In a hollow robot joint, this part turns with the output. It carries the output's angle back to an encoder and keeps the wires off the motor shaft, which spins at up to 3,030 rpm.

- z = 0 is the lower end of an 8 mm hole through the output flange, 5 mm long. The part is fixed there for good.
- The shaft surrounds it from z = 5.5 to 93, with an 11 mm bore.
- A ball bearing 8 × 12 × 3.5 sits in the shaft at z = 85.15 to 88.65. The part is slid through it at assembly.
- Above it, a sleeve in the shaft has a 10 mm bore.
- The encoder's hub, bore 8, sits at about z = 98.7 to 103.2. Its height is adjusted, then locked by an M2 set screw; its angle must not change meanwhile.
- A wire bundle 4 mm across twists inside.

The part is long, thin and must run true at the encoder, so I turn it from drawn stainless tube and grind the far end. 304 needs no coating, which would spoil the ground fit.

It is 103.15 mm long with a 6.5 mm bore, which leaves the 4 mm bundle room to twist. The body is 9 mm across, 1 mm clear of the shaft all round.

The lower end is 8.04 mm for a press fit in the flange. From 1 mm before the bearing to the top, the tube is 7.99 mm, so that it slides through the bearing and the hub slides on it. A small chamfer leads it in.

A flat 4 mm long, 3.8 mm from the axis, faces the set screw. It fixes the hub's angle while its height is set, and keeps the screw's mark off the round surface.

The model, in build123d:

```python
"""Large wire tube. Pressed into the output, it keeps the wires off the motor shaft and brings the output's angle back to the board.

Its far end is ground, runs in a ball bearing, and has a flat that clocks the encoder's hub and lets it slide to its height.

Here z = 0 is the joint's centre: the tube's lower end, the brief's z = 0, lies at z = -65.85."""

import math
from build123d import *

PORT_WALL = 4
SPIGOT_END_PLAY = 0.1
SPIGOT_PAST_BAND = 0.6
KEY_D = 4
KEY_END_PLAY = 0.3
RUNNING_GAP = 1.5
LEAD_IN = 0.4
PILOT_PLAY = 0.005
BULKHEAD = 5
SLEEVE_WALL = 2.5
FLANGE_WEB = 4
FLANGE_PILOT = 1.5
BEARING_W = 5
BEARING_BOSS_R = 15
SEAL_STOP = 1
GROOVE_INSET = 3
NOSE_SEAL_W = 3
TUBE_BEARING_DEPTH = 8
WIRE_TUBE_D, WIRE_TUBE_BORE, WIRE_TUBE_END, WIRE_TUBE_SEAT, WIRE_TUBE_PRESS = 9, 6.5, 8, 5, 0.02
TUBE_FLAT, TUBE_FLAT_LENGTH = 3.8, 4
SHIELD = 5
SHIELD_HUB = 1.5
BEARING_WAVE = 1.5
PIN_OUTSET = 2.3  # from the stator's outside
ENCODER_T = 1
ENCODER_CHIP = 0.9
ENCODER_AIR = 0.3
ENCODER_GAP = ENCODER_CHIP + ENCODER_AIR
ENCODER_SHIM = 0.5
ENCODER_HUB = 4.5
BOARD = 1.6
BOARD_POST = 12
PLATE = 1
BOARD_RISE = SHIELD + BOARD_POST


class JointSize:
    """One of three joint sizes. Its origin is where the joint's axis (z, toward the cap) meets the side port's axis (x)."""

    def __init__(self, **sizes):
        vars(self).update(sizes)
        self.barrel = self.r + 0.5
        self.bore = self.r - PORT_WALL
        self.spigot = self.band + SPIGOT_PAST_BAND
        self.port_depth = self.spigot + SPIGOT_END_PLAY
        self.key_angles = (360 / self.screws, 180)  # uneven, so that a link goes on one way only
        self.key_slot = (self.spigot + KEY_D) / 2 + KEY_END_PLAY
        self.skirt_end = RUNNING_GAP - self.out
        self.place_gear()
        self.floor = self.bulkhead + BULKHEAD
        self.washer_seat = self.bulkhead + SEAL_STOP
        self.bearing_seat = self.washer_seat + BEARING_WAVE
        self.bearing_top = self.bearing_seat + BEARING_W
        self.boss_r, self.boss_top = min(self.gap_r, BEARING_BOSS_R), self.bearing_top - 0.5
        self.stack_top = self.deck - SHIELD_HUB - 1 - self.winding
        self.stack_seat = self.stack_top - self.stack
        self.sleeve = self.stator_r + SLEEVE_WALL
        self.pin_r = self.stator_r + PIN_OUTSET
        self.shield_r = self.post_r + 3.5
        self.board_z = self.deck + BOARD_RISE
        self.board_top = self.board_z + BOARD
        self.nose_track_end = self.nose_seal + NOSE_SEAL_W + 0.5
        self.tube_foot = self.nose_seal - WIRE_TUBE_SEAT
        self.tube_top = self.board_top + ENCODER_GAP + ENCODER_HUB
        self.shaft_top = self.board_z - ENCODER_GAP - ENCODER_T - ENCODER_SHIM
        self.tube_bearing = self.shaft_top - TUBE_BEARING_DEPTH
        self.plate_z = self.board_top + self.plate_post
        self.cap_seat = self.plate_z + PLATE + self.cap_post
        self.rim_high = self.rim + self.barrel * math.tan(math.radians(self.slope))
        self.rim_low = 2 * self.rim - self.rim_high
        self.rim_plane = Plane(Pos(0, 0, self.rim) * Rot(0, -self.slope, 0))
        self.port_face = Pos(self.port, 0, 0) * Rot(0, 90, 0)


class HatJoint(JointSize):
    """Its gear is a unit with its own bearing: the hat's 200 teeth are held, the spline's 202 turn."""

    ratio = 101

    def place_gear(self):
        self.spline_face = self.flange_face = FLANGE_WEB - FLANGE_PILOT - self.out
        self.ring_face = self.spline_face + self.spline + 0.5
        self.cam_stop = self.spline_face + self.spline + 3
        self.gear_seat = self.bulkhead = self.ring_face + self.ring + self.brim
        self.land_r = self.spline_r + 0.5
        self.nose_seal = self.spline_face - NOSE_SEAL_W - 0.5
        self.wire_exit = self.nose_seal - WIRE_TUBE_SEAT
        self.brim_ring_r, self.flange_ring_r = self.gear_circle - GROOVE_INSET, self.flange_circle - GROOVE_INSET
        self.gear_bore = [(self.gear_r + LEAD_IN, self.skirt_end), (self.gear_r, self.skirt_end + LEAD_IN), (self.gear_r, self.gear_seat)]


LARGE = HatJoint(
    name="Large", r=45, out=59.85, port=60, band=8, blend=4, rim=37.5, slope=15, top=62, lean=4, dome=300, edge=6, cap_draft=3,
    wall=3, screws=10, gear="high-torque hat unit 17", gear_r=40, gear_circle=37, gear_screws=12, gear_screw=25, teeth_r=21.6,
    spline=6.5, spline_r=30, flange_circle=27, flange_screws=12, ring=17, brim=3, roller=3,
    stator_r=30, gap_r=21.5, rotor_bore=33, stack=20, winding=4.5, deck=13,
    post_r=36.5, board_r=40.5, plate_post=11, cap_post=8, wave_washers=3, wave_strip=0.3,
    gauge=22, grip_d=4, plate_hole=8, bush_nose=12.5,
)
DOWN = (Align.CENTER, Align.CENTER, Align.MAX)


def half_section(*corners):
    """The sketch of a round piece: corners (radius, z), each followed by chamfer or fillet and its size if it has one."""
    with BuildSketch(Plane.XZ) as section:
        Polygon(*[corner[:2] for corner in corners], align=None)
        for r, z, treat, size in (corner for corner in corners if len(corner) > 2):
            treat(section.vertices().sort_by_distance((r, z))[0], size)
    return section.sketch


j = LARGE

bore, body, seat, journal = WIRE_TUBE_BORE / 2, WIRE_TUBE_D / 2, WIRE_TUBE_END / 2 + WIRE_TUBE_PRESS, WIRE_TUBE_END / 2 - PILOT_PLAY
step = j.tube_bearing - 1
with BuildPart() as tube:
    revolve(half_section(
        (bore, j.tube_foot, chamfer, 0.2), (seat, j.tube_foot, chamfer, 0.3), (seat, j.nose_seal), (body, j.nose_seal), (body, step - 1), (journal, step),
        (journal, j.tube_top, chamfer, 0.3), (bore, j.tube_top, chamfer, 0.2)), Axis.Z)
    with Locations((TUBE_FLAT + 1, 0, j.tube_top)):
        Box(2, WIRE_TUBE_END, TUBE_FLAT_LENGTH, align=DOWN, mode=Mode.SUBTRACT)

result = tube.part
```
